A patrol robot watches the floor ahead of its tyres, so that it stops before a trench. This part holds one laser range sensor on a flat, leaning corner of the robot's tub and aims it.

Datum: a point on the tub's wall, x level, y up the wall, z outward.
1. The sensor is 12 mm in diameter and 14 mm long, with a 14 mm rim at its face. It goes in from outside.
2. Its beam must meet the floor at (-191, -204, 337).
3. Two 2.9 mm tapping screws come through the wall from inside at (-17, 6) and (17, 6).
4. The lead passes the wall at (0, -8.7), through a 14 mm hole with a grommet.
5. The deck's rim passes 30 mm above the datum.
6. Splashes, dust and the odd knock. 240 a year.

The beam leaves the wall's normal by about 40 degrees, sideways and downward at once. A bore at such an angle in a hollow body would need a mould with a slide. For 240 a year I print it in PA12 powder, where the angle costs nothing.

The body is a wedge 48 mm wide and 60 mm tall, which stands 34 mm out from the wall and has a 2.5 mm skin. Its back is open, so loose powder falls out and the lead has room. The sensor sits in a 12.4 mm bore through an 18 mm collar, which guides it along 9 mm and so fixes its aim. In front of it the bore widens to 14.6 mm. The wedge's slope cuts this recess askew: the rim sinks in at the top, but about a third of it, at the bottom, stands up to 2 mm proud of the slope. The lens, in the middle, still lies 2 mm back from knocks.

Two 8 mm bosses with 2.3 mm pilot holes take the tapping screws. Webs tie them to the side walls, so that they don't twist off when the screws cut their threads.

The part in CadQuery (millimetres):

```python
"""Sensor pod."""

import math
import cadquery as cq

WHEELBASE, TRACK = 336, 444
BELLY_Z = 90
TUB_W = 336
BELLY_L = 588
NOSE_W = 256
NOSE_LEAN = 18.5
CORNER_BEND = 45
POD_Z, POD_W, POD_SIDE = 275, 48, [(28, 0), (28, 10), (-12, 34), (-32, 0)]
POD_SCREWS = [(-17, 6), (17, 6)]
DROP_SENSOR, DROP_EYE, DROP_AHEAD = (12, 14), (8, -17, 19.5), 500  # its size, its place in the pod, and how far ahead of its tyre it meets the floor


def sin(angle):
    return math.sin(math.radians(angle))


def cos(angle):
    return math.cos(math.radians(angle))


def tan(angle):
    return math.tan(math.radians(angle))


def rod(d, z0, z1, plane):
    return cq.Workplane(plane).workplane(offset=z0).circle(d / 2).extrude(z1 - z0)


def end_x(z):
    """Half the tub's length at a height."""
    return BELLY_L / 2 + (z - BELLY_Z) * tan(NOSE_LEAN)


CORNER_W = (TUB_W - NOSE_W) / 2
CORNER_L = CORNER_W / cos(NOSE_LEAN)
NOSE_DIR = cq.Vector(cos(NOSE_LEAN), 0, sin(NOSE_LEAN))


def corner_plane(side):
    """The outside of a corner facet of the nose, where its drop sensor sits."""
    normal = NOSE_DIR * -cos(CORNER_BEND) + cq.Vector(0, side * sin(CORNER_BEND), 0)
    origin = cq.Vector(CORNER_L / 2 - end_x(POD_Z), side * (NOSE_W + CORNER_W) / 2, POD_Z)
    return cq.Plane(origin, cq.Vector(0, 0, 1).cross(normal), normal)


def pod_eye(side):
    """The face of a drop sensor in its pod. It looks at the floor on its tyre's track: at 1.18 m/s the robot stops in 347, and runs 71 more in the 60 ms that sensor, bus and driver take."""
    eye = cq.Vector(side * DROP_EYE[0], *DROP_EYE[1:])
    target = cq.Vector(-WHEELBASE / 2 - DROP_AHEAD, side * TRACK / 2, 0)
    beam = corner_plane(side).toLocalCoords(target) - eye
    return cq.Plane(eye, cq.Vector(0, 1, 0).cross(beam), beam)


def make_sensor_pod():
    """Front left and rear right."""
    wall, eye, (d, length) = 2.5, pod_eye(-1), DROP_SENSOR
    block = cq.Workplane("YZ").polyline(POD_SIDE).close().extrude(POD_W / 2, both=True)
    hood = rod(d + 6, 0, 2 * length, eye).intersect(block)

    bosses = cq.Workplane("XY").pushPoints(POD_SCREWS).circle(4).extrude(18)
    webs = (
        cq.Workplane("XY")
        .pushPoints([(math.copysign(POD_W / 2 - 4, x), y) for x, y in POD_SCREWS])
        .rect(6, 8)
        .extrude(18)
    )  # webs tie the bosses to the side walls
    screw_holes = cq.Workplane("XY").pushPoints(POD_SCREWS).circle(2.3 / 2).extrude(10)

    return (
        block.faces("<Z")
        .shell(-wall)
        .union(bosses)
        .union(webs)
        .cut(screw_holes)
        .union(hood)
        .union(rod(d + 6, 5 - length, 0, eye))
        .cut(rod(d + 0.4, -length - 1, 0, eye))
        .cut(rod(d + 2.6, 0, 2 * length, eye))
    )


result = make_sensor_pod()
```
